Two rear stabiliser legs of a tracked machine slide in square-cut steel sleeves that lie side by side across the frame. Design the support that carries both sleeves over one frame rail; the other rail gets the same.

Take the frame plate's top, midway between the sleeves, as datum. The plate there is 100 mm wide and 15 mm thick. Each sleeve is 120 mm wide and 200 mm high. Their centres are 65 mm either side of the datum and their undersides 150 mm above it. Behind, the deck's riser starts 150 mm from the datum; ahead, the tank is 175 mm away.

With one foot loaded to 21 kN, 1000 mm from the machine's middle, the support 250 mm from the middle on that side is pulled up with 52 kN. The far one is pressed down with 31 kN. Mud and water reach it. Annual need: 120.

The greater load is a pull, so a loose saddle won't do: the support has to be welded to both the frame plate and the sleeves. I cut it as one upright plate of 15 mm S355 by laser, standing on edge along the frame.

It is a wide U. The base is 294 mm long and rises 150 mm to the sleeves' undersides. Two horns, about 22 mm wide, go on up to 330 mm and hold the pair from both sides, with 0.3 mm of room at each so that the sleeves drop in before welding. Each horn gives 180 mm of weld along a sleeve's side.

One loaded leg pulls 65 mm off centre. Under the seat the plate then sees 52 kN / 4410 mm² = 12 MPa from the pull and about 16 MPa from bending. The base stays inside the 150 mm to the riser by 3 mm.

The model, in build123d:

```python
"""Sleeve cradle."""

import math
from build123d import *

CLEARANCE = 390
RAIL_H = 150
RAIL_TOP = CLEARANCE + RAIL_H
HEAVY_T = 15
FLOOR_TOP = RAIL_TOP + HEAVY_T
BEAM_Z = 805
SLEEVE_W = 120
SLEEVE_H = 200
REAR_LEG_X = (890, 1020)


def outline(points):
    """A face through corners (x, y) or (x, y, corner radius)."""
    corners, runs = [Vector(*p[:2]) for p in points], []
    for k, p in enumerate(points):
        here = corners[k]
        back, ahead = (corners[k - 1] - here).normalized(), (corners[(k + 1) % len(points)] - here).normalized()
        if len(p) > 2 and p[2]:
            half = math.radians(back.get_angle(ahead)) / 2
            reach = p[2] / math.tan(half)
            runs.append((here + back * reach, here + (back + ahead).normalized() * (p[2] / math.sin(half) - p[2]), here + ahead * reach))
        else:
            runs.append((here,))
    edges = []
    for run, following in zip(runs, runs[1:] + runs[:1]):
        if len(run) == 3:
            edges.append(Edge.make_three_point_arc(*run))
        if (following[0] - run[-1]).length > 1e-6:
            edges.append(Edge.make_line(run[-1], following[0]))
    return Face(Wire(edges))


def both_sides(points):
    """The corners of an outline that is symmetric about x = 0, from those of its right half."""
    return [*points, *((-p[0], *p[1:]) for p in reversed(points))]


half, seat = (REAR_LEG_X[1] - REAR_LEG_X[0] + SLEEVE_W) / 2, BEAM_Z - SLEEVE_H / 2 - FLOOR_TOP
with BuildPart() as cradle:
    with BuildSketch(Plane.XZ):
        add(outline(both_sides([(half + 22, 0), (half + 22, seat + SLEEVE_H - 20, 8), (half + 0.3, seat + SLEEVE_H - 20), (half + 0.3, seat, 8)])))
    extrude(amount=HEAVY_T / 2, both=True)

result = cradle.part
```
